A servo motor turns a robot's waist through a pair of spur gears; this is the small one, on the motor's shaft. Distances run along the shaft from the motor's flange.

- Shaft: 35 mm, with a shoulder at 12 mm and its end at 79 mm. It has an M12 thread in the end and a key 10 x 8 x 50 that stands 3.2 mm proud.
- Mating gear: 92 teeth, module 2.5, 20° pressure angle, 150 mm away. Its face lies between 50 and 78 mm.
- Peak torque is 82 N m, reversing, at up to 3,000 rpm, in grease.
- It must not creep along the shaft, and has to come off for service.

We need 300 a year.

The axis distance leaves 28 teeth on a 70 mm pitch circle. They are 32 mm wide, from 48 to 80 mm, so they cover the gear's face with 2 mm to spare at each side.

A 54 mm hub fills the space back to the shaft's shoulder. It is smaller than the tooth roots, at 63.75 mm, so the hob runs out freely over it. The whole pinion is 68 mm long and ends 1 mm beyond the shaft; a washer and end screw therefore clamp the pinion, not the shaft.

Key pressure is 82,000 / 17.5 / (3.2 × 50) = 29 MPa, which is low.

Each pinion tooth meshes three times as often as a gear tooth, so the flanks need a hard case: 16MnCr5, hobbed and hardened to 60 HRC. Sharp corners could crack in the quench. The hub's foot therefore has a 0.8 mm fillet, and the broached keyway 0.5 mm corners. Bore and seat are ground last.

The part in CadQuery (millimetres):

```python
"""Pinion. z = 0 is its toothed end, 80 mm from the motor's flange; z runs toward the motor."""

import math
import cadquery as cq


def polar(r, degrees):
    return r * math.cos(math.radians(degrees)), r * math.sin(math.radians(degrees))


LEAD = 1  # lead-in chamfer of bores and spigots
FIT = 0.02  # added to the bore, so that it slides on the ground shaft


def involute(module, teeth, backlash):
    """The outline of a 20 degree spur gear with a tooth on +x."""
    pitch, alpha = module * teeth / 2, math.radians(20)
    base, root, tip = pitch * math.cos(alpha), pitch - 1.25 * module, pitch + module
    roll = lambda r: math.tan(math.acos(base / r)) - math.acos(base / r)
    half = lambda r: math.degrees((math.pi * module - 2 * backlash) / (4 * pitch) + roll(pitch) - roll(max(r, base)))
    radii = [root + (tip - root) * k / 4 for k in range(5)]
    outline = cq.Workplane("XY").moveTo(*polar(root, -half(root)))
    for k in range(teeth):
        a = 360 * k / teeth
        outline = (
            outline.spline([polar(r, a - half(r)) for r in radii[1:]], includeCurrent=True)
            .threePointArc(polar(tip, a), polar(tip, a + half(tip)))
            .spline([polar(r, a + half(r)) for r in radii[-2::-1]], includeCurrent=True)
            .threePointArc(polar(root, a + 180 / teeth), polar(root, a + 360 / teeth - half(root)))
        )
    return outline.close()


MODULE = 2.5
PINION_TEETH = 28
PINION_W = 32
BACKLASH = 0.15
BIG = dict(shaft=35, key=(10, 8, 50))
KEY_SUNK = 0.6  # share of a key's height that lies in the shaft


def keyway_top(size):
    """From the axis to the floor of the keyway in a hub."""
    return size["shaft"] / 2 + size["key"][1] * (1 - KEY_SUNK) + 0.2


PINION_HUB, PINION_L, PINION_FILLET, KEYWAY_R = 54, 68, 0.8, 0.5  # sharp corners at its hub and in its keyway would crack in the quench

hub = (
    cq.Workplane("XY", origin=(0, 0, PINION_W))
    .circle(PINION_HUB / 2)
    .extrude(PINION_L - PINION_W)
    .faces(">Z")
    .chamfer(LEAD)
)

keyway = (
    cq.Workplane("XY")
    .box(keyway_top(BIG), BIG["key"][0], PINION_L, centered=(False, True, False))
    .edges("|Z")
    .fillet(KEYWAY_R)
)

bore = BIG["shaft"] + FIT

pinion = (
    involute(MODULE, PINION_TEETH, BACKLASH)
    .extrude(PINION_W)
    .union(hub)
    .edges(cq.selectors.NearestToPointSelector((0, 0, PINION_W)))
    .fillet(PINION_FILLET)
    .faces(">Z")
    .workplane(origin=(0, 0, PINION_L))
    .cskHole(bore, bore + 2 * LEAD, 90)
    .cut(keyway)
)

result = pinion
```
